To fill a vessel hands-free, the user of a water gun squeezes its lever and swings a catch under it, which must then hold the lever until the next squeeze. The catch hinges in two blind holes of 1.4 mm, one in each side of the grip's 22 mm wide butt, with their floors 7.6 mm from the middle and their mouths countersunk to 2.8 mm. Held open, the lever is 14 mm wide and its underside lies 37.9 mm from the hinge axis, square to the catch, on which the valve's spring presses it with 14 N; a full squeeze lifts it another 1.8 mm. It gets wet and is wiped with 70% ethanol, and 2,000 are needed a year.

The catch has to straddle the butt, hinge in it and pass under the lever, and one bent wire does all three. Stainless 304 of 1.2 mm needs no coating against water and ethanol.

The legs stand 22 mm apart inside, the width of the butt, and leave 4 mm beside the lever. The crossbar's centre is 38.5 mm from the hinge, so its upper side meets the lever at 37.9 mm. In its middle the bar dips in a rounded V, about 2.3 mm deep. If the lever bore only at the edges of that V, the bar would see 7 x 7.9 / 0.17 = 325 MPa.

The ends turn inwards and reach 2.8 mm into the butt. To fit them, each leg is sprung out by that much: at most 1.5 x 193,000 x 1.2 x 2.8 / 38.5² = 660 MPa, so the wire must be hard-drawn. All corners have an inner radius of 1.2 mm, one wire diameter; the countersinks make room for the upper ones.

The model, in CadQuery:

```python
"""Loop."""

import cadquery as cq

LOOP_L = 38.5
LOOP_WIRE = 1.2
LOOP_R = 1.8
LOOP_HALF = 11.6
LOOP_END = 8.2
LOOP_TAB = 3
LOOP_HALF_PATH = [(LOOP_END, 0), (LOOP_HALF, 0), (LOOP_HALF, -LOOP_L), (LOOP_TAB, -LOOP_L)]
LOOP_PATH = LOOP_HALF_PATH + [(0, -LOOP_L - LOOP_TAB)] + [(-x, y) for x, y in LOOP_HALF_PATH[::-1]]

path = cq.Wire.makePolygon([cq.Vector(x, y, 0) for x, y in LOOP_PATH]).fillet(LOOP_R)

loop = (
    cq.Workplane("YZ", origin=(LOOP_END, 0, 0))
    .circle(LOOP_WIRE / 2)
    .sweep(path)
)

result = loop
```
